Design a rail that ties two legs of a toddler's chair together and holds them exactly 224 mm apart, centre to centre. Each leg is 28 to 33 mm thick at that height and has a 16 mm drilled socket aimed at its axis. The socket's straight wall ends 0.3 mm short of the axis, and a 118° drill point continues beyond. When a foot catches with 100 N, the rail is pushed or pulled with up to 185 N. The chair is painted, stands in heated rooms and should look like old country turned work. Each chair has four such places, all with the same spacing, which makes 1,200 rails a year.

The spacing should come from the parts themselves, with no gauge at glue-up. The rail is therefore 224 mm from end to end: 190 mm of turned pattern and a 17 mm tenon at each end. A nose 1 mm long takes 0.5 mm off the radius, and its rim seats on the drill's cone at the leg's axis. The point beyond stays open for spare glue, and the chamfer keeps the tenon from scraping the glue off the wall.

Beech with its grain along the rail hardly changes length with humidity. The tenons are 15.9 mm across, 0.1 mm under the socket. In the thinnest leg the socket is 14 mm deep to the axis, but only 11.5 mm at its sides, where the leg curves away. Less the nose, that leaves some 590 mm² of glue, and 185 N over it is 0.31 MPa, still little for a wood glue.

A CNC lathe turns the whole piece, tenons included. The pattern is a ball, two rings and two swells, about 26 mm at the largest and 17 mm at the necks. It is the same from either end, so it cannot go in backwards.

The model, in FreeCAD:

```python
"""Stretcher."""

import math

import FreeCAD as App
import Part
from FreeCAD import Vector

STRETCHER_TENON = (16, 17, 1)
GLUE_GAP = 0.1  # off the tenon's diameter
LEAD_IN = 0.5  # off the radius at the nose
LEG_D = 34
LEG_PITCH = 224  # across the front and along each side
BALL_D = 26
RING = [(8, 8, 0), (12.5, 13, 4), (BALL_D / 2, 16.5, 0.6)]
SOCKET_X = LEG_D / 2  # from a leg's axis to the root of the stretcher's tenon
STRETCHER_L = LEG_PITCH - 2 * SOCKET_X  # between the tenons
STRETCHER_SIDE = [*RING, (8.5, 19, 5), (8.5, 27, 15), (14, 48, 45)]


def outline(corners):
    """The face between the z axis and a run of rounded corners."""
    points = [Vector(x, 0, z) for x, z, _ in corners]
    start = Vector(0, 0, points[0].z)
    end = Vector(0, 0, points[-1].z)
    path = [start, *points, end]
    edges = []
    last = start
    for i, (_, _, radius) in enumerate(corners, 1):
        corner = path[i]
        if radius:
            back = (path[i - 1] - corner).normalize()
            ahead = (path[i + 1] - corner).normalize()
            half_angle = back.getAngle(ahead) / 2
            setback = radius / math.tan(half_angle)
            inward = (back + ahead).normalize()
            p1 = corner + back * setback
            p2 = corner + inward * (radius / math.sin(half_angle) - radius)
            p3 = corner + ahead * setback
            edges.append(Part.LineSegment(last, p1).toShape())
            edges.append(Part.Arc(p1, p2, p3).toShape())
            last = p3
        else:
            edges.append(Part.LineSegment(last, corner).toShape())
            last = corner
    edges.append(Part.LineSegment(last, end).toShape())
    edges.append(Part.LineSegment(end, start).toShape())
    return Part.Face(Part.Wire(edges))


def tenon(size, shoulder):
    """The corners of a tenon that stands on a shoulder."""
    socket_d, length, nose = size
    r, end = (socket_d - GLUE_GAP) / 2, shoulder + length
    return [(r, shoulder, 0), (r, end - nose, 0), (r - LEAD_IN, end, 0)]


profile = outline(STRETCHER_SIDE + tenon(STRETCHER_TENON, STRETCHER_L / 2))
half = profile.revolve(Vector(0, 0, 0), Vector(0, 0, 1), 360)

ball = Part.makeSphere(BALL_D / 2)
result = ball.fuse([half, half.mirror(Vector(0, 0, 0), Vector(0, 0, 1))])
Part.show(result)
```
